Two hinge pins carry the shells of a hydraulic grapple. One design must serve both.

Positions run along the pin from the front shell plate's outer face:
- Shell plates, bored 35.2 mm: 0 to 20, 66.5 to 81.5, 133.5 to 148.5, 190.5 to 205.5 and 252 to 272 mm.
- Hardened frame bushes, 35.06 mm inside: 23 to 63 and 209 to 249 mm.
- On one of the pins, a cylinder's eye between 82.5 and 132.5 mm, with two 24 mm bushes, pushes with up to 141 kN.
- In front, an 8 mm steel flag with a 35.3 mm hole is welded on and stops the pin from turning.
- Behind, a disc spring (25.4 mm hole, 3 mm thick, 4 mm high) and an M24 × 1.5 castle nut with a 5 mm split pin clamp the plates.
- Greased, but in dust; the pin must come out for repairs.
- 600 a year.

Between the two plates beside the eye, 141 kN bends the pin with about 141 × 10.25 mm = 1.45 kNm. On a 34.92 mm shank that is 346 MPa, so it has to be alloy steel. I use 42CrMo4, turned, induction-hardened for the bushes and ground. The bores' play lets the pin bend further before the plates support it, so this needs a strain test.

The shank is 279.5 mm long and starts at the flag's front face. It therefore ends 0.5 mm inside the rear plate, and the nut presses on the plate through the spring, not on the pin's shoulder. The thread adds 28 mm, with a relief at its root. The 5 mm cross hole sits 8 mm from the end, in the nut's slots.

A 4 mm bevel at the front takes the flag's weld. 42CrMo4 cracks if it is welded cold, so this end is left out of the induction hardening, preheated to about 250 °C and cooled slowly. A 2 mm taper, 1.5 mm deep, at the shank's rear end leads the pin through the bores.

The model, in CadQuery:

```python
"""Main pin. z runs to the rear from the flag's front face, 8 mm ahead of the front shell plate's outer face."""

import cadquery as cq

LUG_T = 20
LUG_Y = 116
PIN_D = 35
PIN_PLAY = 0.08
PIN_WELD = 4
FLAG_T = 8
PIN_THREAD, PIN_THREAD_L, SPLIT_PIN_D, SPLIT_PIN_FROM_END = 24, 28, 5, 8
MAIN_PIN_L = FLAG_T + 2 * (LUG_Y + LUG_T) - 0.5
PIN_RELIEF = (PIN_THREAD - 2.4, MAIN_PIN_L, MAIN_PIN_L + 3.15)  # diameter, from and to

d = PIN_D - PIN_PLAY
end = MAIN_PIN_L + PIN_THREAD_L
root, relief_from, relief_to = PIN_RELIEF

pin = (
    cq.Workplane("XZ")
    .moveTo(0, 0)
    .lineTo(d / 2 - PIN_WELD, 0)
    .lineTo(d / 2, PIN_WELD)
    .lineTo(d / 2, MAIN_PIN_L - 2)
    .lineTo((d - 3) / 2, MAIN_PIN_L)
    .lineTo(root / 2, relief_from)
    .lineTo(root / 2, relief_to)
    .lineTo(PIN_THREAD / 2, relief_to)
    .lineTo(PIN_THREAD / 2, end - 1.2)
    .lineTo(root / 2, end)
    .lineTo(0, end)
    .close()
    .revolve(360, (0, 0, 0), (0, 1, 0))
)

split_pin_hole = (
    cq.Workplane("YZ", origin=(0, 0, end - SPLIT_PIN_FROM_END))
    .circle(SPLIT_PIN_D / 2)
    .extrude(PIN_THREAD / 2 + 2, both=True)
)

result = pin.cut(split_pin_hole)
```
